In a motor's holding brake, springs push this moving plate against a friction disc, and a magnet pulls it back.
- Magnet: a ring 53 inside and 108 outside, with its coil between diameters 68 and 86.
- Six springs, 7.5 mm across, press on a 97 mm circle, the first at 0°, with 507 N in all.
- Three fixed spacers, 7 mm across, stand on the same circle at 30°, 150° and 270°. They guide the plate and take its torque, up to 9 N m.
- The spacers hold the cover plate 10 mm from the magnet. The disc between is 88 mm across and 5 thick, and a gap of 0.2 must remain at the magnet.
- A bearing of 52 mm passes through at assembly.
- The housing's least inner radius is 56 mm.
- Quantity: 12,000 a year.

The gap settles the thickness: 10 - 5 - 0.2 = 4.8 mm. Any unevenness in it goes straight into a gap of 0.2, so the plate is blanked from mild steel, which carries the flux, and then ground on both faces.

Its outline repeats the magnet's, 108 outside and 53 inside. It thereby covers both poles, backs the whole disc and lets the bearing through.

Three slots, 7.2 wide and open to the rim, run on the spacers with 0.1 mm at each side. The plate slides freely but cannot turn. At 9 N m each spacer takes 9 / 0.0485 / 3 = 62 N, which a bare slot flank carries without a bush. The slots' mouths are rounded to 1.5 mm. The springs bear on the flat face between the slots and need no seats in it.

CAD program (CadQuery, mm):

```python
"""Armature."""

import math
import cadquery as cq

BRAKE_D = 108
BRAKE_BORE = 53
BRAKE_CIRCLE = 97
SPACER_ANGLES = (30, 150, 270)
ARMATURE_THICK = 4.8
SPACER_D = 7
SPACER_PLAY = 0.2

slot_width = SPACER_D + SPACER_PLAY
slots = (
    cq.Workplane("XY")
    .polarArray(BRAKE_CIRCLE / 2 + 5, SPACER_ANGLES[0], 360, len(SPACER_ANGLES))
    .slot2D(10 + slot_width, slot_width)
    .extrude(ARMATURE_THICK)
)

result = (
    cq.Workplane("XY")
    .circle(BRAKE_D / 2)
    .circle(BRAKE_BORE / 2)
    .extrude(ARMATURE_THICK)
    .cut(slots)
    .edges("|Z")
    .filter(lambda e: math.hypot(e.Center().x, e.Center().y) > BRAKE_D / 2 - 0.01 and abs(e.Center().y) > 1)
    .fillet(1.5)
)
```
